Road wheel for a toy racing car, the same at all four corners: 80,000 a year. Distances are outward from the axle bracket's outer face.

The axle is a 2 mm steel wire that ends at 12.7 mm. Its last 3 mm carry a straight knurl, 2.0 mm over the crests. A collar, 5.5 mm across and 4 mm long, grips the wire lightly between bracket and wheel. The wheel pushes it along during fitting and must leave it 0.2 mm of float, without any measuring by the child. The wire's end must not be exposed.

A rubber tyre, 11.5 mm wide, starts at 3.7 mm. Its relaxed bore is 26.5 mm, closing to 22.7 mm in the outermost 1.2 mm.

Loads are 13.3 N upward when a child leans on the car, and 3.2 mN m of drive. The outside should look like a racing wheel.

A blind bore answers two demands at once: its floor stops on the wire's end, and it hides that end. The boss face is 8.5 mm from the floor, so it comes to rest 4.2 mm from the bracket and leaves the collar its 0.2 mm.

The bore starts as a 2.05 mm guide, so the wheel goes on straight. Only the last 3 mm, at 1.9 mm, grip the knurl. That stretches the boss by about 5% at the crests, which polypropylene takes without splitting. It is also cheap, and at 80,000 a year injection moulding pays.

The rim is 27.2 mm across with a 1.1 mm wall and a slight draft. A shoulder and a smaller lip hold the tyre's outer sidewall. Five forked spokes form a crowned face, and five ribs of 1.1 mm behind the gaps tie boss to rim. The windows face along the mould's pull, so it needs no slides.

The part in CadQuery (millimetres):

```python
"""Wheel: z runs outward along the axle from the rim's inner edge, which lies 3.7 mm from the bracket's outer face."""

import cadquery as cq

TYRE_W = 11.5
END_KNURL = 3  # length of the wire's knurl in the wheel; its crests are flush with the wire, so that the collar passes unscored
SLIP_BORE = 2.05  # the guide, which slides freely on the wire
PRESS_BORE = 1.9  # the seat that grips the knurl
BORE_LEAD = 0.3
RIM_R, RIM_WALL, RIM_DRAFT = 13.6, 1.1, 0.15
SIDEWALL_T, LIP_R, LIP_T = 1.2, 11.7, 1
SPOKES, SPOKE_BACK, SPOKE_CROWN, SPOKE_TIP, HUB_CAP_R = 5, 8.3, 11.2, 9.4, 4
FORK_WINDOW = [(0, 4, 1.2), (2.3, 7.5, 5), (2.9, 12)]  # half outlines, with y along the radius
SPOKE_WINDOW = [(0, 3.8, 0.5), (3.2, 12)]
LUG_D, LUG_DEPTH, LUG_AT = 1.3, 0.5, 3.1
BOSS_D, BOSS_SINK, BOSS_BORE_DEPTH = 4.8, 0.5, 8.5
RIB_T, RIB_FOOT = 1.1, 2
ROOT_R = 0.5  # in the inside corners of the mouldings


def outline(corners):
    """A flat shape through corners (x, y), rounded where they are (x, y, radius)."""
    shape = cq.Sketch().polygon([corner[:2] for corner in [*corners, corners[0]]])
    for x, y, *radius in corners:
        if radius:
            shape = shape.vertices(cq.selectors.NearestToPointSelector((x, y, 0))).fillet(radius[0]).reset()
    return shape


def both_sides(half):
    """The corners of a half outline, followed by their mirror images across x = 0."""
    return [*half, *((-x, *rest) for x, *rest in reversed(half) if x)]


shoulder, lip_bore = TYRE_W - SIDEWALL_T, LIP_R - LIP_T
guide, bore, seat = SLIP_BORE / 2, PRESS_BORE / 2, BOSS_BORE_DEPTH - END_KNURL

# Face: a crowned disc, pierced to five forked spokes
wheel = (
    cq.Workplane("XZ")
    .moveTo(0, SPOKE_BACK)
    .lineTo(0, SPOKE_CROWN)
    .lineTo(HUB_CAP_R, SPOKE_CROWN)
    .tangentArcPoint((LIP_R, SPOKE_TIP), relative=False)
    .lineTo(LIP_R, SPOKE_BACK)
    .close()
    .revolve(360, (0, 0, 0), (0, 1, 0))
)
for window, start in ((FORK_WINDOW, 0), (SPOKE_WINDOW, 180 / SPOKES)):
    opening = (
        cq.Workplane("XY", origin=(0, 0, SPOKE_BACK))
        .placeSketch(outline(both_sides(window)))
        .extrude(TYRE_W)
    )
    for i in range(SPOKES):
        wheel = wheel.cut(opening.rotate((0, 0, 0), (0, 0, 1), start - 90 + i * 360 / SPOKES))
lugs = (
    cq.Workplane("XY", origin=(0, 0, SPOKE_CROWN))
    .polarArray(LUG_AT, 0, 360, SPOKES)
    .circle(LUG_D / 2)
    .extrude(-LUG_DEPTH, taper=10)
)
wheel = wheel.cut(lugs)

# Ribs behind the gaps between the forks
ribs = (
    cq.Workplane("XY", origin=(0, 0, SPOKE_BACK))
    .polarArray(RIM_R / 2 + 0.5, 180 / SPOKES, 360, SPOKES)
    .rect(RIM_R - 2, RIB_T)
    .extrude(RIB_FOOT - SPOKE_BACK, taper=0.7)
)
wheel = wheel.union(ribs)

# Rim with the tyre's seat and lip, and the boss
rim = (
    cq.Workplane("XZ")
    .placeSketch(outline([
        (RIM_R - RIM_WALL, 0), (RIM_R, 0), (RIM_R - RIM_DRAFT, shoulder, ROOT_R), (LIP_R, shoulder), (LIP_R - 0.05, TYRE_W, 0.3),
        (lip_bore, TYRE_W, 0.3), (lip_bore - 0.1, SPOKE_BACK), (RIM_R - RIM_WALL - RIM_DRAFT, SPOKE_BACK, ROOT_R),
    ]))
    .revolve(360, (0, 0, 0), (0, 1, 0))
)
boss = (
    cq.Workplane("XZ")
    .placeSketch(outline([
        (0, BOSS_SINK), (BOSS_D / 2 - RIM_DRAFT, BOSS_SINK), (BOSS_D / 2, SPOKE_BACK, ROOT_R), (BOSS_D / 2 + 2 * ROOT_R, SPOKE_BACK),
        (0, SPOKE_BACK + ROOT_R),
    ]))
    .revolve(360, (0, 0, 0), (0, 1, 0))
)
wheel = wheel.union(rim).union(boss)

# Blind bore: a guide, the knurl's seat, and the floor that stops on the axle's end
blind_bore = (
    cq.Workplane("XZ", origin=(0, 0, BOSS_SINK))
    .polyline([
        (0, 0), (guide + BORE_LEAD, 0), (guide, BORE_LEAD), (guide, seat - BORE_LEAD), (bore, seat),
        (bore, BOSS_BORE_DEPTH), (0, BOSS_BORE_DEPTH),
    ])
    .close()
    .revolve(360, (0, 0, 0), (0, 1, 0))
)
result = wheel.cut(blind_bore)
```
